Four small rings in each drumming toy do two jobs, so 200,000 are needed a year. Two sit on the ends of crank pins, on a seat 1.2 mm across and 1.8 mm long behind a 2 mm shoulder, where they lift a steel lug that overlaps them by 1.6 mm and then slides off; the other two sit on a like seat behind a 1.5 mm shoulder and keep an arm's bush, with a bore of 1.6 mm, on its post. The crank pins circle at 2.5 mm inside an 8.4 mm hole that is slipped over them later, a careless finger can load the lug with 33 N, and neither pin may be pushed endways during fitting.

One ring can serve both places, because the seats are alike. It must be larger than the bush's 1.6 mm bore to hold the arm, and no more than 3.4 mm for the 8.4 mm hole to slip over it. At 3 mm it does both, with 0.2 mm to spare as the hole passes.

The length of 1.8 mm fills the crank pin's seat and gives the lug its full overlap. The steel lug slides on brass, which runs well against it.

A press fit would push on the pin, so the ring starts with a bore of 1.3 mm and 3.04 mm across. It slips on up to the shoulder, which sets its place, and is then squeezed from all sides onto the 1.2 mm seat. Soft brass allows that without cracking. The lug's load is radial and doesn't pull on the grip. A child who pulls an arm outward does pull on the ring on its post, and on a smooth seat only friction would hold it there. Brass springs back more than the steel inside it after the squeeze, so little grip would be left and the arm could come off. The post's designer is therefore asked for a rolled groove in the post's seat, 0.5 mm wide and 0.9 mm across at its floor, with its middle 0.9 mm from the shoulder. The ring there is squeezed until its brass fills the groove, which leaves it 2.97 mm across. A pull of 90 N, as toys are tested with, then presses the brass against the groove's wall, an area of 0.495 mm², with 90 / 0.495 = 182 MPa, and soft brass breaks only at about 300 MPa. The same turned ring still serves both places. The program draws it as it sits on the post, and with on_post = False as it sits on the crank pin, where its bore stays plain.

It is turned, drilled and parted off in one set-up.

CAD program (build123d, mm):

```python
"""Collar. One lifts each arm, and one keeps it on its post."""

from math import sqrt
from build123d import *

LEAD = 0.15
PIN_SEAT_D = 2.2
PIN_GROOVE_D, PIN_GROOVE_W = 1.9, 0.5  # rolled into the seat; the leg's collar is crimped into it
COLLAR_SEAT_D = 1.2
POST_GROOVE_D, POST_GROOVE_W = 0.9, 0.5  # rolled into the shoulder post's seat; the collar there is crimped into it
COLLAR, LEG_COLLAR, COLLAR_PLAY = (3, COLLAR_SEAT_D, 1.8), (3.8, PIN_SEAT_D, 1.2), 0.1  # across, bore, length: slipped on up to a shoulder, and crimped there


def half_section(steps, lead=LEAD):
    """Corners of a shaft's half section from its steps: (diameter, from z, to z, perhaps a chamfer there), with a lead-in at both ends."""
    line = []
    for d, z0, z1, *bevel in steps:
        line += [(d / 2, z0), *[(d / 2, z1 - size) for size in bevel], (d / 2 - sum(bevel), z1)]
    (r0, z0), (r1, z1) = line[0], line[-1]
    first, last = (min(lead, (end - start) / 2) for _, start, end in (steps[0], steps[-1]))
    return [(0, z0), (r0 - first, z0), (r0, z0 + first), *line[1:-1], (r1, z1 - last), (r1 - last, z1), (0, z1)]


def turned(steps, lead=LEAD):
    return Plane.XZ * Face(Wire.make_polygon(half_section(steps, lead)))


def collar_sizes(size, closed):
    """Diameter, bore and length as crimped, or of the same metal before."""
    d, bore, length = size
    bead = (bore**2 - PIN_GROOVE_D**2) * PIN_GROOVE_W / length if size == LEG_COLLAR else 0
    return size if closed else (sqrt(d**2 + bead + (bore + COLLAR_PLAY) ** 2 - bore**2), bore + COLLAR_PLAY, length)


def ring(d, bore, length):
    with BuildPart() as collar:
        revolve(turned([(d, 0, length)]), Axis.Z)
        Cylinder(bore / 2, 3 * length, mode=Mode.SUBTRACT)
    return collar.part


def post_ring(size):
    """The same metal as crimped on the post, where a bead of it fills the groove."""
    d, bore, length = size
    bead = (bore**2 - POST_GROOVE_D**2) * POST_GROOVE_W / length
    with BuildPart() as collar:
        add(ring(sqrt(d**2 - bead), bore, length))
        with Locations((0, 0, length / 2)):
            Cylinder(bore, POST_GROOVE_W)  # its edge lies within the ring's wall
        Cylinder(POST_GROOVE_D / 2, 3 * length, mode=Mode.SUBTRACT)
    return collar.part


closed = True
on_post = True  # False for the collar on a crank pin, whose seat is smooth

result = post_ring(COLLAR) if closed and on_post else ring(*collar_sizes(COLLAR, closed))
```
